Frame for a mower's display and keys, outdoors, IP44, 6,000 a year. Datum: middle of its flat seat on the shell; x runs down toward the tail, z out. Sizes in mm.

- Seat: 110 wide, from x = -41, open at the tail. Its opening spans x = -25.6 to 38.6, y = ±41.5, sealed by a 2 sponge cord.
- Four M3 screws pass through at x = -19 and 34, y = ±48.5.
- Display: board centred at x = 20, holes 31 x 75, glass 7.6 above the board, view 16 x 64.5. A clear film, 26 x 74 x 1, covers it.
- Four 9 keys at x = -11, y = ±8 and ±24. Their board is level with the display's, with holes at y = ±36.
- A rubber flap turns on 5 trunnions at x = -33, z = 2.7, ending at y = ±48. Between them its neck, over y = ±40.5, rises to its plate, which lies from z = 5.5 to 8.5. Its hook, 14 wide, needs a catch at the tail edge, at z = 2.

Display, keys and flap are all located by this frame, so one moulding in ASA, which stands sunlight, carries it all. The plate is 83 x 108 mm and 3.5 mm thick, with 1 mm to the seat's edges.

Six posts reach 7.9 mm inward and take both boards. That puts the glass 0.3 mm below the plate, so it is not pressed when the screws are tightened. The window is 18 x 66 mm, just over the view, in a recess 1 mm deep that lays the film flush.

A groove 1.35 mm deep squeezes the 2 mm cord by a third while the plate lies flat on the shell.

The flap's bearings are open toward the shell. The trunnions go in from behind, and once the frame is screwed down they cannot leave, so no hinge pin is needed and the mould needs no slide. A nib, 1.2 mm proud of the tail edge, catches the hook.

The part in CadQuery (millimetres):

```python
"""Display bezel. Its origin is the middle of the display's seat on the shell."""

import math
import cadquery as cq

SIDES = (-1, 1)  # left, right
BEZEL_X, BEZEL_HALF, BEZEL_T, BEZEL_DEPTH = (-40, 43), 54, 3.5, 7.9
OPENING_X = (-25.6, 38.6)
OPENING_HALF = 41.5
GASKET_AT = 2
GASKET_GROOVE = (2.2, 1.35)
BEZEL_SCREWS = [(x, side * 48.5) for x in (-19, 34) for side in SIDES]
HINGE_X = -33
HINGE_Z = 2.7
HINGE_D = 5
HINGE_HALF = 48
FLAP_Z = 5.5
FLAP_T = 3
LCD_X, LCD_HOLES, WINDOW_SIZE, WINDOW_T = 20, (31, 75), (26, 74), 1
KEY_X = -11
KEY_YS = (-24, -8, 8, 24)
KEY_D = 9
KEY_BOARD_HOLES = (-36, 36)
CATCH_HALF = 7
CATCH_NIB = 1.2
CATCH_Z = 2


def slope(degrees):
    return math.tan(math.radians(degrees))


def cones(points, z, d, height, draft=1.0):
    """Bosses or pins on the points at z, d across there, which narrow by their draft; a negative height points down."""
    solid = cq.Solid.makeCone(
        d / 2,
        d / 2 - abs(height) * slope(draft),
        abs(height),
        cq.Vector(0, 0, 0),
        cq.Vector(0, 0, math.copysign(1, height)),
    )
    return (
        cq.Workplane("XY", origin=(0, 0, z))
        .pushPoints(points)
        .eachpoint(lambda loc: solid.moved(loc))
    )


def panel(x0, x1, half, radius, z=0):
    """A rounded rectangle at z, ready to extrude."""
    outline = cq.Sketch().rect(x1 - x0, 2 * half).vertices().fillet(radius)
    return cq.Workplane("XY", origin=((x0 + x1) / 2, 0, z)).placeSketch(outline)


def display_opening(grow):
    return panel(OPENING_X[0] - grow, OPENING_X[1] + grow, OPENING_HALF + grow, 2 + grow)


def window(grow, radius, z=0):
    half_x, half_y = WINDOW_SIZE[0] / 2 + grow, WINDOW_SIZE[1] / 2 + grow
    return panel(LCD_X - half_x, LCD_X + half_x, half_y, radius, z)


LCD_SCREWS = [(LCD_X + x * LCD_HOLES[0] / 2, y * LCD_HOLES[1] / 2) for x in SIDES for y in SIDES]
DISPLAY_SCREWS = LCD_SCREWS + [(KEY_X, y) for y in KEY_BOARD_HOLES]


def hinge_slot(side):
    """The bearing of one of the flap's trunnions, open toward the shell."""
    r = HINGE_D / 2 + 0.2
    return (
        cq.Workplane("XZ", origin=(0, side * (HINGE_HALF - 7), 0))
        .moveTo(HINGE_X - r, HINGE_Z)
        .threePointArc((HINGE_X, HINGE_Z + r), (HINGE_X + r, HINGE_Z))
        .lineTo(HINGE_X + r + 0.1, 0)
        .lineTo(HINGE_X - r - 0.1, 0)
        .close()
        .extrude(-side * 7.4)
    )


bezel = panel(*BEZEL_X, BEZEL_HALF, 4).extrude(BEZEL_T, taper=2)

edge, tip = BEZEL_X[1] - 0.5, BEZEL_X[1] + CATCH_NIB
nib = (  # nib for the flap's hook
    cq.Workplane("XZ")
    .polyline([(edge, CATCH_Z), (tip, CATCH_Z), (tip, CATCH_Z + 0.2), (tip - 0.8, BEZEL_T), (edge, BEZEL_T)])
    .close()
    .extrude(CATCH_HALF + 1, both=True)
)
bezel = bezel.union(nib)

for side in SIDES:
    hood = (
        cq.Workplane("XY", origin=(HINGE_X, side * (HINGE_HALF - 2), 0))
        .rect(10.8, 10)
        .extrude(FLAP_Z + FLAP_T, taper=1)
        .faces(">Z")
        .edges("|Y")
        .fillet(3.5)
    )
    bezel = bezel.union(hood)

# room for the flap between the hoods, drawn from its wide top down
gap_x, gap_top = (BEZEL_X[0] - 1, HINGE_X + 3.2), 9
gap = (
    cq.Workplane("YX", origin=(sum(gap_x) / 2, 0, gap_top))
    .rect(
        2 * (HINGE_HALF - 7 + gap_top * slope(1)),
        gap_x[1] - gap_x[0] + 2 * gap_top * slope(1),
    )
    .extrude(gap_top, taper=1)
)
bezel = bezel.cut(gap)
for side in SIDES:
    bezel = bezel.cut(hinge_slot(side))

bezel = (
    bezel.union(cones(DISPLAY_SCREWS, 0, 4.8, -BEZEL_DEPTH))
    .cut(cones(DISPLAY_SCREWS, -BEZEL_DEPTH, 1.8, BEZEL_DEPTH - 1, 0.5))
    .cut(window(-4, 1.5).extrude(BEZEL_T, taper=-1))
    .cut(cones([(KEY_X, y) for y in KEY_YS], 0, KEY_D + 0.5, BEZEL_T, -1))
    .cut(cones(BEZEL_SCREWS, 0, 3.3, BEZEL_T, -1))
)

# groove for the gasket
groove = (
    display_opening(GASKET_AT + GASKET_GROOVE[0] / 2)
    .extrude(GASKET_GROOVE[1])
    .cut(display_opening(GASKET_AT - GASKET_GROOVE[0] / 2).extrude(GASKET_GROOVE[1]))
)
bezel = bezel.cut(groove)

bezel = bezel.cut(window(0.2, 3.2, BEZEL_T - WINDOW_T).extrude(WINDOW_T))

result = bezel
```
